A glass sight tube seals a pressurised sample chamber, and each of its ends needs a seal. That makes 400 seals a year.

The tube is 30 mm outside, 24.4 mm inside and 110.8 mm long, with flat ground ends. It stands in a round metal pocket of 31 mm bore, 114 mm deep from its floor to the underside of a screwed cap. The cap seats hard on the chamber, so the space left for both seals together is fixed. Air inside the tube reaches 5.2 bar; outside it is the room's pressure, because the pocket has a viewing slot.

The glass must not touch metal or take point loads. The chamber works between 5 and 37 °C. Saline and ethanol vapour are present, and the seals should come out whole when the tube is cleaned.

The pocket leaves 114 − 110.8 = 3.2 mm for two seals, so 1.6 mm each. A flat ring of 2 mm silicone is then squeezed by 20%. The cap's hard seat sets that squeeze, not the fitter's torque.

Silicone stays soft over the whole temperature range and spreads the clamping force over the glass's ground end. A flat ring needs no mould: it is cut straight from sheet.

The outside is 30.5 mm, which drops into the 31 mm bore with 0.25 mm all round. When pressure pushes the ring outward, the bore's wall backs it. The inside is 23.5 mm, 0.45 mm within the tube's own bore, so the whole end face of a centred tube stays covered wherever the ring lies in the bore. Top and bottom use the same piece.

The rings keep the glass off metal at its ends only. They don't centre the tube: bare, it has 0.5 mm all round in the bore and can shift until it touches the wall. So the tube's designer is asked for a band of PTFE adhesive tape round it near each end, 5 mm wide, set 1 mm in from the end and built up by 0.4 mm, to 30.8 mm across. That leaves 0.1 mm all round to slide it in, and the bands stay clear of the viewing slot.

CAD program (build123d, mm):

```python
"""Tube gasket."""

from build123d import *

GASKET_GAP = 1.6


def outline(*corners):
    """A face from corners (u, v) or (u, v, radius)."""
    with BuildSketch() as sketch:
        Polygon(*[c[:2] for c in corners], align=None)
        for u, v, r in (c for c in corners if len(c) == 3):
            fillet(sketch.vertices().sort_by_distance((u, v, 0))[0], r)
    return sketch.face()


def turned(*corners):
    """A round piece from its half section (r, z)."""
    with BuildPart() as piece:
        revolve(Plane.XZ * outline(*corners), Axis.Z)
    return piece.part


inner = 23.5
outer = 30.5
height = 2
z = GASKET_GAP / 2 - 1

result = turned((inner / 2, z), (outer / 2, z), (outer / 2, z + height), (inner / 2, z + height))
```
